Petrol plumbing stands on a multicopter's upper deck, above its electronics. Catch every leak below it and lead it out. Datum: deck surface; x right from the middle, y rearward.

- Manifold screws at (±20, 56), with an air trap of 90 ml above (0, 73). Pump screws at (20, 168) and (−20, 132); its base also needs support at the two opposite corners. All are M3, from below.
- The plumbing's undersides stand 4 mm above the deck.
- A cable window, 84 × 24 mm, is centred on (0, 28). It must stay dry.
- Rainwater drops in at y = 50 from 100 mm up.
- 10 mm drain holes pass both decks at (44, 166); the belly is 50 mm below the datum.
- A muffler at 350 °C hangs under the belly behind y = 292, with a sheet-metal apron before it at y = 280.
- Tanks stand at x = ±60.
- Two cover legs, 12 mm wide, stand at x = ±36 from y = 178.5 rearward. M4 screw heads, 7.6 mm across, stand on the deck at (±52, 180).
- The pump lead needs a 12.5 mm square place for a tie mount at (−19, 185), 14 mm up.
- 100 a year.

One tray under everything leaves only the screw holes and the slot for the pump lead to seal against petrol. Its basin, spout, seats and walls would need a costly mould, so at 100 a year I have it sintered in PA12, which stands petrol.

The basin is 108 mm wide, runs from y = 43 to 178 and has 1.2 mm walls, 35 mm high at the rear and 42 mm elsewhere. It holds about 0.47 litre before the plumbing takes its share, so while level it has room for the trap's 90 ml even if the drain is blocked. Seven round seats, 4 mm high, hold the plumbing 2.8 mm above the floor; four are drilled for the screws.

Rain lands close to the front edge, so the wall there rises to 42 mm. A 5 mm coaming round the cable window stops water that creeps along the deck. I have it set in a bead of fuel-proof sealant: no screw presses it down, and dry it would let water creep under. The drain spout has a 5.6 mm bore and reaches 95 mm down, 45 mm below the belly. A small shelf behind the rear wall takes the tie mount. The pump lead comes in through an 8 mm slot above the shelf, which is filled with fuel-proof sealant, between the wires too, once the lead lies in it.

The side and rear walls are high because the craft tilts. The drain lies 119 mm behind the front wall, and a 14 mm rim would stand only 12.8 mm above the floor. With the nose more than 6° down, as in forward flight, a leak would then spill at the front corners before it reached the drain. With the left side more than 8° down, it would spill over that side. So both side walls rise to 42 mm and join the front wall at the corners. The rear wall rises to 35 mm, which leaves 8 mm under the pump's pressure hose. The tray drains with the nose or the left side up to 18° down, though with the nose down up to a quarter litre stays at the front until the craft levels.

Such a pool covers screws, so I have the plumbing set on the four drilled seats with fuel-proof sealant. The pump's tapped holes go right through its base, so its screws are also set with thread locker, which seals their threads.

The spout ends about 125 mm ahead of the muffler, and in forward flight the air carries its drips that way. At 350 °C the muffler is hotter than petrol's ignition temperature of about 280 °C. The apron shields its front, but whether all drips pass clear is untested. Before a leak can be trusted to this drain, the craft must fly with dyed water running from the spout; if any marks the muffler, a hose must lead the drain out to the side.

The model, in FreeCAD:

```python
"""Drip tray. Lies under all the plumbing and drains overboard; its coaming keeps the deck's cable window dry. z = 0 is the upper deck."""

import FreeCAD as App
import Part
from FreeCAD import Vector

CLEAR = {2: 2.4, 2.5: 2.9, 3: 3.4, 4: 4.5, 5: 5.5}
HOSE_Y = 56
MANIFOLD_SCREW_X = 20
TRAP_Y = 17
PUMP_AT = (0, 150)
PUMP_SCREWS = (20, 18)
DRIP_X, DRIP_Y, DRIP_WALL, DRIP_SEAT = 54, (43, 178), 1.2, 4
DRIP_RIM, DRIP_BACK, DRIP_SHELF = 42, 35, 14                    # heights of the front and side walls, the rear wall and the shelf
DRAIN_AT, DRAIN_D, DRAIN_L = (44, 166), 8, 95                   # it ends under the belly, 125 before the muffler
DECK_WINDOW = (84, 24)
DECK_WINDOW_Y = 28


def four(a, b):
    return [(a, b), (-a, b), (-a, -b), (a, -b)]


def at_z(points, z, centre=(0, 0)):
    return [Vector(x + centre[0], y + centre[1], z) for x, y in points]


def cylinders(points, d, height):
    """Upright cylinders standing on these points."""
    return [Part.makeCylinder(d / 2, height, p) for p in points]


def block(x, y, z):
    return Part.makeBox(x[1] - x[0], y[1] - y[0], z[1] - z[0], Vector(x[0], y[0], z[0]))


def about(width, centre=0):
    return centre - width / 2, centre + width / 2


FUEL_HOLES = [(x, HOSE_Y) for x in about(2 * MANIFOLD_SCREW_X)] + [(PUMP_AT[0] + s * PUMP_SCREWS[0], PUMP_AT[1] + s * PUMP_SCREWS[1]) for s in (1, -1)]

t, (front, back) = DRIP_WALL, DRIP_Y


def plan(inset, z):
    """The tray's outline, moved in by inset and raised from z, with rounded upright edges."""
    shape = block(about(2 * (DRIP_X - inset)), (front + inset, back - inset), (z, z + DRIP_RIM))
    for y, radius in ((front + inset, 3 - inset), (back - inset, 11 - inset)):
        corners = [e for e in shape.Edges if e.BoundBox.ZLength > DRIP_RIM / 2 and abs(e.CenterOfMass.y - y) < 0.01]
        shape = shape.makeFillet(radius, corners)
    return shape


tray = plan(0, 0).cut(plan(t, t))
tray = tray.cut(block(about(2 * DRIP_X - 24), (back - t, back), (DRIP_BACK, DRIP_RIM)))     # the pressure hose passes over the rear wall
tray = tray.fuse(block(about(DECK_WINDOW[0] + 4), (DECK_WINDOW_Y - DECK_WINDOW[1] / 2 - 2, front), (0, 5)))     # coaming, set on the deck in fuel-proof sealant
tray = tray.cut(block(about(DECK_WINDOW[0]), about(DECK_WINDOW[1], DECK_WINDOW_Y), (0, 5)))
tray = tray.fuse(block((-26, -12), (back - t, back + 14), (DRIP_SHELF - 2, DRIP_SHELF)))    # shelf for a tie mount
tray = tray.cut(block((-23, -15), (back - t, back), (DRIP_SHELF, DRIP_BACK)))       # slot for the pump lead, filled with fuel-proof sealant

seats = at_z(FUEL_HOLES[:2] + [(0, HOSE_Y + TRAP_Y)], 0) + at_z(four(*PUMP_SCREWS), 0, PUMP_AT)
drain = at_z([DRAIN_AT], -DRAIN_L)
tray = tray.multiFuse(cylinders(seats, 10, DRIP_SEAT) + cylinders(drain, DRAIN_D, DRAIN_L)).removeSplitter()
for hole in cylinders(drain, DRAIN_D - 2 * t, DRAIN_L + t) + cylinders(at_z(FUEL_HOLES, 0), CLEAR[3], DRIP_SEAT):
    tray = tray.cut(hole)

result = tray.removeSplitter()
Part.show(result)
```
